- Job: join a motor to a vacuum pump module on one axis and house the inlet valve. 1,000 a year.
- Datum, mm: x from the motor-side face, y from the shaft, z from the floor. Shaft at z 153.
- Motor side: 180 spigot, four M12 on 215 at 45°.
- Module at x 144: 60 spigot; M10 at y ±70, z 251 and y ±88, z 111. Ports (y, z): gas 16, 265; valve oil −10, 231; ballast air 99, 281.
- Oil case at x 144: M8 at y ±121, z 52 and 280.
- Rails at z 31: M10 at x 22 and 122, y ±102.
- Top: ISO-F63 at x 75, z 303; M10 eyes at x 34, y ±91; ballast knob at x 122, y 99.
- Valve under the inlet: 25 piston, 10 stroke.
- Inside: 65 coupling, 160 fan blowing sideways under a 262 hood.
- Hood: M6 at x 26, y ±131, z 54 and 291; a 238 wide opening in its top.
- Gas side: 0.005 mbar.
- Mass left: 19 kg.

The support must hold the line of the shaft, keep its gas path tight and stay under 19 kg. I use A356 aluminium. The frame is about 3.4 million mm³, so 9.1 kg; in iron it would be 24 kg, well over the limit. It is sand cast, with a core for the room inside, because 1,000 a year won't pay for a pressure die.

Both sides are open to let the fan's air out. Recesses 10 mm deep in the rear wall's sides lead it on under the hood.

All valve bores are cut from above on one axis. Their boss ends at z 196, 10.5 mm above the coupling. Gas, oil and ballast ducts are straight holes from the rear face.

The module's M10 holes are 24 mm deep and the rear wall is 18 mm. Bosses 33 mm long keep them blind, so case oil can't leak through. Grooves 2.3 mm deep squeeze the 3 mm O-rings by 23%. Castings can be porous, so each support needs a leak test.

The two eyes can't lift the pump level. Its centre of mass is near x 145, about 110 mm behind them, so on the eyes alone it would tip about 30°. The support ends at x 144, so no eye on it can stand behind that point, and a sling round the oil case could slide along it. I therefore ask the oil case's designer for a third M10 eye on the case's top, at x 403, y −92, with 20 mm of thread in a blind boss 30 mm deep. The centre of mass then lies between the three eyes, and the third, 369 mm behind the others, takes 110 / 369 = 30% of the weight. The pump must be lifted by all three, with the hook over its centre of mass, so the third sling is the longest.

The model, in FreeCAD:

```python
"""Support."""

import FreeCAD as App
import Part
from FreeCAD import Vector
from math import cos, radians, sin, tan

AXIS = 153  # height of the shaft
HALF_W = 131
BOTTOM = 34
TOP = 311
SUPPORT_L, SUPPORT_BASE, PAD_TOP, PAD_HALF, PAD_R = 144, 31, 317, 118, 8
RAIL_Y = 102
POST_X = (22, 122)
HOOD_R = 10  # rolled, as the legs are too long for the brake
HOOD_SCREWS = [(x, z) for x in (26, 264) for z in (54, 291)]
WALL = 7
FIN_ROOT = 116
BAND_Z = 256
EYE_X = 34
EYE_Y = 91
INLET_X = 75
KNOB_X = 122
KNOB_Y = 99
ISO_D = 130
ISO_RECESS = 70
ISO_PCD = 110
INLET_FACE = 303
SPIGOT_D = 180
MOTOR_PCD = 215
AIR_GAP = 10
STUD_END = 24
NOSE_D = 60
MOUNTS = [(70, 98), (-70, 98), (88, -42), (-88, -42)]
INTAKE = (16, 112)
SUCTION = (52, 60)
GAS_D = 30
OIL_U = -10
DUCT_D = 6.8
PILOT_V = 78
VENT_V = 55
BALLAST_V = 128
FRONT_WALL, REAR_WALL, FLOOR, ROOF, GUSSET, SIDE_RELIEF = 16, 126, 45, 293, 26, 112
SEAT_Z = 283
SEAT_SPIGOT = 7
SEAT_PCD = 60
CHAMBER_D = 52
CHAMBER_Z = 252
LIFT = 10
PISTON_D = 25
PISTON_Z = 217
GUIDE_THREAD = 30
GUIDE_Z, GUIDE_D = 249, 40  # the guide's collar is centred in a seat that is bored with the cylinder
KNOB_WELL, KNOB_TAPPED = 18, 32  # the ballast knob's thread lies between these depths
CORD_GROOVE = 4
CORD_DEPTH = 2.3
RING_SUNK = 1.9
CASE_SCREWS = [(y, z) for y in (-121, 121) for z in (52, 280)]
INSIDE = FIN_ROOT - WALL
LEDGE_Z = SEAT_Z + SEAT_SPIGOT
CASE_RING_Z = (BOTTOM + WALL / 2, INLET_FACE - WALL)  # the case's seal passes under the inlet recess
POINT, LARGEST_DRILL = tan(radians(20)), 25  # slope of a drill's point; larger drills are flat
LEAD = tan(radians(30))  # slope of a lead-in
X, Y, Z = Vector(1, 0, 0), Vector(0, 1, 0), Vector(0, 0, 1)
WAYS = {"+X": X, "-X": -X, "+Y": Y, "-Y": -Y, "+Z": Z, "-Z": -Z}


class Holes:
    """Holes of one size. how: drill, ream, flat (a milled recess) or bore (a fit); a pitch means tapped; lead: width of the lead-in."""

    def __init__(self, name, places, way, d, depth, how="drill", pitch=0, thread=0, lead=0):
        self.name = name
        self.places = places
        self.way = way
        self.d = d
        self.depth = depth
        self.how = how
        self.pitch = pitch
        self.thread = thread
        self.lead = lead

    @property
    def core(self):
        return self.d if self.how == "ream" else round(self.d - self.pitch + 0.01, 1)


def at(points, z):
    return [(u, v, z) for u, v in points]


def on_axis(x, points):
    """Module places in the product's frame."""
    return [(x, u, AXIS + v) for u, v in points]


def bolt_circle(d, count, start=45, x=0):
    angles = [radians(start + 360 * k / count) for k in range(count)]
    return [(x + d / 2 * cos(a), d / 2 * sin(a)) for a in angles]


def drill(part, table):
    for h in table:
        tools = [Part.makeCylinder(h.core / 2, h.depth)]
        if h.pitch:
            tools.append(Part.makeCylinder(h.d / 2, h.thread))
        if h.lead:
            tools.append(Part.makeCone(h.d / 2 + h.lead, h.d / 2, h.lead / LEAD))
        if h.how == "drill" and h.core <= LARGEST_DRILL:
            tools.append(Part.makeCone(h.core / 2, 0, h.core / 2 * POINT, Vector(0, 0, h.depth)))
        turn = App.Rotation(Z, WAYS[h.way])
        places = [App.Placement(Vector(*p), turn).toMatrix() for p in h.places]
        for tool in tools:
            part = part.cut([tool.transformed(place) for place in places])
    return part


def block(x, y, z):
    return Part.makeBox(*(abs(b - a) for a, b in (x, y, z)), Vector(min(x), min(y), min(z)))


def edges_along(solid, way):
    return [e for e in solid.Edges if abs(e.tangentAt(e.FirstParameter).dot(way)) > 0.99]


def rounded(solid, way, r):
    return solid.makeFillet(r, edges_along(solid, way))


def slot(a, b, width, depth):
    """A slot in the rear face, between the centres of its ends."""
    a, b = [Vector(*p) for p in on_axis(SUPPORT_L, [a, b])]
    along = (b - a) * (width / 2 / (b - a).Length)
    across = along.cross(X)
    outline = [
        Part.LineSegment(a + across, b + across),
        Part.Arc(b + across, b + along, b - across),
        Part.LineSegment(b - across, a - across),
        Part.Arc(a - across, a - along, a + across),
    ]
    return Part.Face(Part.Wire([g.toShape() for g in outline])).extrude(Vector(-depth, 0, 0))


INLET_SCREWS = bolt_circle(ISO_PCD, 4, x=INLET_X)
SEAT_SCREWS = bolt_circle(SEAT_PCD, 3, 90, INLET_X)
MOTOR_BOLTS = bolt_circle(MOTOR_PCD, 4)
INLET, KNOB = [(INLET_X, 0)], [(KNOB_X, KNOB_Y, PAD_TOP)]
PILOT, BALLAST_OUT = on_axis(SUPPORT_L, [(OIL_U, PILOT_V)]), on_axis(SUPPORT_L, [(KNOB_Y, BALLAST_V)])
SUPPORT_HOLES = [
    Holes("flange recess", at(INLET, PAD_TOP), "-Z", ISO_D + 2, PAD_TOP - INLET_FACE, "flat"),
    Holes("valve seat", at(INLET, INLET_FACE), "-Z", ISO_RECESS, INLET_FACE - LEDGE_Z, "bore"),
    Holes("valve chamber", at(INLET, LEDGE_Z), "-Z", CHAMBER_D, LEDGE_Z - CHAMBER_Z, "bore", lead=0.7),
    Holes("guide seat", at(INLET, CHAMBER_Z), "-Z", GUIDE_D, CHAMBER_Z - GUIDE_Z, "bore"),
    Holes("guide seal", at(INLET, GUIDE_Z), "-Z", 36, RING_SUNK, "flat"),
    Holes("valve guide", at(INLET, GUIDE_Z), "-Z", GUIDE_THREAD, 21, pitch=1.5, thread=14),
    Holes("cylinder", at(INLET, GUIDE_Z), "-Z", PISTON_D, GUIDE_Z - PISTON_Z + LIFT, "bore"),
    Holes("inlet screws", at(INLET_SCREWS, INLET_FACE), "-Z", 8, 20, pitch=1.25, thread=16),
    Holes("seat screws", at(SEAT_SCREWS, LEDGE_Z), "-Z", 4, 12, pitch=0.7, thread=9),
    Holes("eyes", at([(EYE_X, -EYE_Y), (EYE_X, EYE_Y)], PAD_TOP), "-Z", 10, 24, pitch=1.5, thread=20),
    Holes("knob seal", KNOB, "-Z", 21, RING_SUNK, "flat"),
    Holes("knob neck", [(KNOB_X, KNOB_Y, PAD_TOP - RING_SUNK)], "-Z", 14, KNOB_WELL - RING_SUNK, "bore", lead=0.7),
    Holes("knob thread", KNOB, "-Z", 10, 41, pitch=1.5, thread=KNOB_TAPPED),
    Holes("rail screws", [(x, y, SUPPORT_BASE) for y in (-RAIL_Y, RAIL_Y) for x in POST_X], "+Z", 10, 23, pitch=1.5, thread=19),
    Holes("hood screws", [(x, -HALF_W, z) for x, z in HOOD_SCREWS[:2]], "+Y", 6, 17, pitch=1, thread=13),
    Holes("hood screws", [(x, HALF_W, z) for x, z in HOOD_SCREWS[:2]], "-Y", 6, 17, pitch=1, thread=13),
    Holes("adapter seat", on_axis(0, [(0, 0)]), "+X", SPIGOT_D, FRONT_WALL + GUSSET / 2, "bore"),
    Holes("motor bolts", on_axis(0, MOTOR_BOLTS), "+X", 12, STUD_END + 9, pitch=1.75, thread=STUD_END + 6),
    Holes("module seat", on_axis(SUPPORT_L, [(0, 0)]), "-X", NOSE_D, 20, "bore", lead=1),
    Holes("module screws", on_axis(SUPPORT_L, MOUNTS), "-X", 10, 24, pitch=1.5, thread=20),
    Holes("case screws", [(SUPPORT_L, y, z) for y, z in CASE_SCREWS], "-X", 9, 20),
    Holes("intake", on_axis(SUPPORT_L, [INTAKE]), "-X", GAS_D, SUPPORT_L - INLET_X - 8),
    Holes("pilot seal", PILOT, "-X", 13, 1.5, "flat"),
    Holes("pilot oil", PILOT, "-X", DUCT_D, SUPPORT_L - INLET_X),
    Holes("cylinder vent", on_axis(SUPPORT_L, [(0, VENT_V)]), "-X", DUCT_D, SUPPORT_L - INLET_X - 5),
    Holes("ballast fitting", BALLAST_OUT, "-X", 10, 13, pitch=1, thread=10),
    Holes("ballast duct", BALLAST_OUT, "-X", 5, SUPPORT_L - KNOB_X),
]
SIDE_POCKETS = [((40, REAR_WALL), (BOTTOM + 1, ROOF + 6), SIDE_RELIEF), ((REAR_WALL - 12, SUPPORT_L + 12), (66, BAND_Z), HALF_W - AIR_GAP)]  # x, z, floor
CASE_RING = (2 * INSIDE + WALL, CASE_RING_Z[1] - CASE_RING_Z[0], 14)  # centre line: width, height, corner
INTAKE_RING_W, NOSE_RING_D, VENT_END, VENT_W, VENT_DEPTH, POCKET_R = 42, 69, -102, 8, 3, 11
VENT_GROOVE = slot((0, VENT_V), (VENT_END, VENT_V), VENT_W, VENT_DEPTH)  # vent to the oil case


def boss(x, y, z, r):
    """A round boss under the roof, joined to the rear wall."""
    a, b = Vector(x, y - r, z), Vector(x, y + r, z)
    arc = Part.Arc(b, Vector(x - r, y, z), a).toShape()
    sides = Part.makePolygon([a, Vector(SUPPORT_L, y - r, z), Vector(SUPPORT_L, y + r, z), b])
    return Part.Face(Part.Wire([arc] + sides.Edges)).extrude(Vector(0, 0, PAD_TOP - z))


def support_casting():
    """An open frame round the coupling, with the inlet valve's boss under its roof."""
    frame = block((0, SUPPORT_L), (-HALF_W, HALF_W), (SUPPORT_BASE, PAD_TOP))
    room = block((FRONT_WALL, REAR_WALL), (-2 * HALF_W, 2 * HALF_W), (FLOOR, ROOF))
    room = room.makeChamfer(GUSSET, edges_along(room, Y))
    frame = frame.cut(rounded(room, Y, 8))
    bosses = [
        boss(INLET_X, 0, GUIDE_Z - 9, 38),
        boss(INLET_X, 0, PISTON_Z - 21, 23),
        boss(KNOB_X, KNOB_Y, ROOF - 27, 14),
        Part.makeCone(36, 50, 14, Vector(INLET_X, 0, ROOF + 2 - 14)),
    ]
    for p in on_axis(0, MOTOR_BOLTS):
        bosses.append(Part.makeCylinder(12, STUD_END + 2, Vector(*p), X))
    for p in at(INLET_SCREWS, PAD_TOP):
        bosses.append(Part.makeCylinder(10, 42, Vector(*p), -Z))
    for p in on_axis(SUPPORT_L, MOUNTS):
        bosses.append(Part.makeCylinder(12, 33, Vector(*p), -X))
    return frame.multiFuse(bosses).removeSplitter()


def ring_grooves():
    case, intake, nose = [], [], []
    middle = sum(CASE_RING_Z) / 2
    for grow in (CORD_GROOVE, -CORD_GROOVE):
        w, h, r = CASE_RING[0] + grow, CASE_RING[1] + grow, CASE_RING[2] + grow / 2
        plate = block((SUPPORT_L - CORD_DEPTH, SUPPORT_L), (-w / 2, w / 2), (middle - h / 2, middle + h / 2))
        case.append(rounded(plate, X, r))
        intake.append(slot(INTAKE, SUCTION, INTAKE_RING_W + grow, CORD_DEPTH))
        nose.append(Part.makeCylinder((NOSE_RING_D + grow) / 2, CORD_DEPTH, Vector(SUPPORT_L, 0, AXIS), -X))
    return [outer.cut(inner) for outer, inner in (case, intake, nose)]


support = support_casting()

# the bright pad that stands through the hood
pad = rounded(block((0, SUPPORT_L), (-PAD_HALF, PAD_HALF), (TOP, PAD_TOP)), Z, PAD_R)
support = support.cut(block((0, SUPPORT_L), (-HALF_W, HALF_W), (TOP, PAD_TOP)).cut(pad))
for side in (-1, 1):
    support = support.cut(block((0, SUPPORT_L), (side * PAD_HALF, side * HALF_W), (TOP - HOOD_R, TOP)))
    for x, z, floor in SIDE_POCKETS:  # room for the case screws and the cooling air
        pocket = block(x, (side * floor, side * (floor + HALF_W)), z)
        support = support.cut(rounded(pocket, Y, POCKET_R))
support = drill(support.removeSplitter(), SUPPORT_HOLES)
for groove in ring_grooves():
    support = support.cut(groove)
support = support.cut(VENT_GROOVE)

result = support.removeSplitter()
Part.show(result)
```
